The upper working surface of a classroom robot carries the pupils' load, a servo and sensors. Origin at its centre, front at minus Y.

- Four M3 posts hold it at X ±40, Y ±59.
- Load: 8 N set down in the middle.
- One standard servo drops in: body at most 40.7 x 20.2 mm, four screws at 48 x 10 mm.
- Three sensor brackets stand along the front, one looking ahead and one 30 degrees to each side. Each has two M3 screws 16.6 mm apart, with a spare hole midway. Pupils will move them and add others on any side.
- Leads come up from Y 41, 50 mm below.
- The tyres below span 170 mm across and 193 mm lengthwise; they should touch a wall before the deck does.
- 2,000 a year. Every gram counts, as the whole robot may weigh only 1 kg.

At 150 x 176 mm the deck stays 10 mm inside the tyres at each side and 8.5 mm at each end. It is flat 2 mm aluminium 5052, laser-cut, and weighs about 127 g.

The servo opening is 41 x 20.5 mm, on the centreline towards the front, with four 4 mm screw holes. It weakens the middle, so I check there: 8 N over a 118 mm span gives 236 N mm. Counting only the 66.5 mm of metal between the side slots, that is about 5 MPa.

For the sensors I repeat one pitch, 8.3 mm, with 3.2 mm holes. Rows of seven cross the corners at 30 degrees, so a bracket screwed to one is aimed without measuring. Rows of three lie at the middle of each edge. The corner rows are the same at the rear.

Leads rise through a 42 x 7 mm slot at Y 54, or through two side slots of 56 x 7 mm. There is also a 7.5 mm hole at Y 30. The corners are rounded to 18 mm.

The part in FreeCAD (millimetres):

```python
"""Deck."""

import FreeCAD as App
import Part
from FreeCAD import Vector

M3_CLEAR = 3.4
SENSOR_HOLE = 3.2
STANDOFF_X = 40
STANDOFF_Y = 59
DECK_W = 150
DECK_L = 176
DECK_T = 2
DECK_CORNER = 18
DECK_SLOT_W = 7
SIDE_SLOT_L = 56
SIDE_SLOT_X = 47
SIDE_SLOT_Y = -11
REAR_SLOT_L = 42
REAR_SLOT_Y = 54
DECK_HOLE_D = 7.5
DECK_HOLE_Y = 30
SERVO_W = 20.5  # standard servo, 40 x 20 (40.7 x 20.2 at most) with its screws at 48 x 10
SERVO_L = 41
SERVO_Y = -29
SERVO_SCREWS = (10, 48)
SERVO_HOLE = 4
ROW_PITCH = 8.3
END_ROW_Y = 79
SIDE_ROW_X = 63
SLANT_ROW_X = 44.5
SLANT_ROW_Y = 70.5
SLANT_ROW_ANGLE = 30
SLANT_ROW_COUNT = 7
CORNERS = [(1, -1), (-1, -1), (-1, 1), (1, 1)]  # front left, front right, rear right, rear left


def corners(x, y):
    return [Vector(side * x, end * y, 0) for side, end in CORNERS]


def slant_row(side, end):
    """The middle of a corner's row of holes, with X along the row."""
    return App.Placement(
        Vector(side * SLANT_ROW_X, end * SLANT_ROW_Y, 0),
        App.Rotation(Vector(0, 0, 1), -side * end * SLANT_ROW_ANGLE),
    )


def hole(diameter, position):
    return Part.makeCylinder(diameter / 2, DECK_T, position)


def slot(length, position, angle=0):
    """A round-ended slot of the given overall length, along X before it is turned."""
    r = DECK_SLOT_W / 2
    h = length / 2 - r
    outline = Part.Wire([
        Part.LineSegment(Vector(-h, -r, 0), Vector(h, -r, 0)).toShape(),
        Part.Arc(Vector(h, -r, 0), Vector(h + r, 0, 0), Vector(h, r, 0)).toShape(),
        Part.LineSegment(Vector(h, r, 0), Vector(-h, r, 0)).toShape(),
        Part.Arc(Vector(-h, r, 0), Vector(-h - r, 0, 0), Vector(-h, -r, 0)).toShape(),
    ])
    solid = Part.Face(outline).extrude(Vector(0, 0, DECK_T))
    solid.rotate(Vector(0, 0, 0), Vector(0, 0, 1), angle)
    solid.translate(position)
    return solid


plate = Part.makeBox(DECK_W, DECK_L, DECK_T, Vector(-DECK_W / 2, -DECK_L / 2, 0))
upright_edges = [e for e in plate.Edges if e.BoundBox.ZLength > DECK_T / 2]
plate = plate.makeFillet(DECK_CORNER, upright_edges)

cuts = [Part.makeBox(SERVO_W, SERVO_L, DECK_T, Vector(-SERVO_W / 2, SERVO_Y - SERVO_L / 2, 0))]
for p in corners(SERVO_SCREWS[0] / 2, SERVO_SCREWS[1] / 2):
    cuts.append(hole(SERVO_HOLE, p + Vector(0, SERVO_Y, 0)))
for x in (-SIDE_SLOT_X, SIDE_SLOT_X):
    cuts.append(slot(SIDE_SLOT_L, Vector(x, SIDE_SLOT_Y, 0), 90))
cuts.append(slot(REAR_SLOT_L, Vector(0, REAR_SLOT_Y, 0)))
cuts.append(hole(DECK_HOLE_D, Vector(0, DECK_HOLE_Y, 0)))
for p in corners(STANDOFF_X, STANDOFF_Y):
    cuts.append(hole(M3_CLEAR, p))
for side, end in CORNERS:
    row = slant_row(side, end)
    for i in range(SLANT_ROW_COUNT):
        along = (i - (SLANT_ROW_COUNT - 1) / 2) * ROW_PITCH
        cuts.append(hole(SENSOR_HOLE, row.multVec(Vector(along, 0, 0))))
for along in (-ROW_PITCH, 0, ROW_PITCH):
    for side in (-1, 1):
        cuts.append(hole(SENSOR_HOLE, Vector(along, side * END_ROW_Y, 0)))
        cuts.append(hole(SENSOR_HOLE, Vector(side * SIDE_ROW_X, along, 0)))

result = plate.cut(cuts)
Part.show(result)
```
